A 17 mm upright water pipe on a spraying cart is clamped against a saddle at two places, 28 mm apart along the pipe, and this part is the outer half of each clamp. With the pipe's axis as datum, the saddle's face lies 1 mm behind it and has M5 threads 14 mm deep at 14 mm to either side. The trailing hose pulls with 150 N at a coupling 91 mm below the lower clamp, which tries to lift that clamp off with about 640 N; the place is wet with spray, and 400 are needed a year.

This is a short bridge over the pipe between two screws. I saw it from 6061-T6 flat bar, mill the groove, drill two 5.5 mm holes and anodise it.

The cap is 40 mm wide, 12 mm along the pipe and 16 mm thick. Its face stops 1 mm short of the pipe's axis, so a 2 mm gap to the saddle remains and the screws squeeze the pipe, not the faces.

Over the groove 8.5 mm of metal is left. Taking 640 N at the middle of a 28 mm span gives 4,480 N mm on a modulus of 145 mm³, or 31 MPa from the hose. The screws bend the cap more, since the gap never closes. Tightened to 1.5 N m, each pulls with about 1,500 N, and the 3,000 N of both add 21,000 N mm, or 145 MPa. That makes 176 MPa, below this alloy's yield of 240 MPa. The 3.5 N m usual for a stainless M5 would give about 340 MPa from the screws alone and bend the cap for good, so 1.5 N m must stand on the assembly drawing.

An M5 x 30 screw passes the cap and the gap and still has 12 mm in the saddle's thread.

The part in build123d (millimetres):

```python
"""Saddle cap. z = 0 is the riser's axis; the gap to the saddle lets the screws squeeze."""

from build123d import *

CLEAR = {4: 4.5, 5: 5.5, 6: 6.6, 8: 9, 10: 11}  # clearance holes, ISO 273
RISER_D = 17
SADDLE_WIDTH = 40
SADDLE_SCREWS = 28
SADDLE_CAP = 16
SADDLE_CAP_WIDTH = 12
UP = (0, 0, 1)
AHEAD = (0, 1, 0)
STANDING = (Align.CENTER, Align.CENTER, Align.MIN)
CUT, SIDES = Mode.SUBTRACT, (-1, 1)


def place(point, z=UP, x=None):
    return Plane(origin=point, x_dir=x, z_dir=z).location


def rod(d, start, way, length, mode=Mode.ADD):
    with Locations(place(start, way)):
        Cylinder(d / 2, length, align=STANDING, mode=mode)


def bore(d, start, way, depth):
    rod(d, start, way, depth, CUT)


def block(x, y, z, mode=Mode.ADD):
    """A box between two values on each axis."""
    with Locations((min(x), min(y), min(z))):
        Box(max(x) - min(x), max(y) - min(y), max(z) - min(z), align=Align.MIN, mode=mode)


with BuildPart() as part:
    block((-SADDLE_WIDTH / 2, SADDLE_WIDTH / 2), (-SADDLE_CAP_WIDTH / 2, SADDLE_CAP_WIDTH / 2), (1, 1 + SADDLE_CAP))
    bore(RISER_D, (0, -SADDLE_CAP_WIDTH, 0), AHEAD, 2 * SADDLE_CAP_WIDTH)
    for s in SIDES:
        bore(CLEAR[5], (s * SADDLE_SCREWS / 2, 0, 0), UP, 2 * SADDLE_CAP)

result = part.part
```
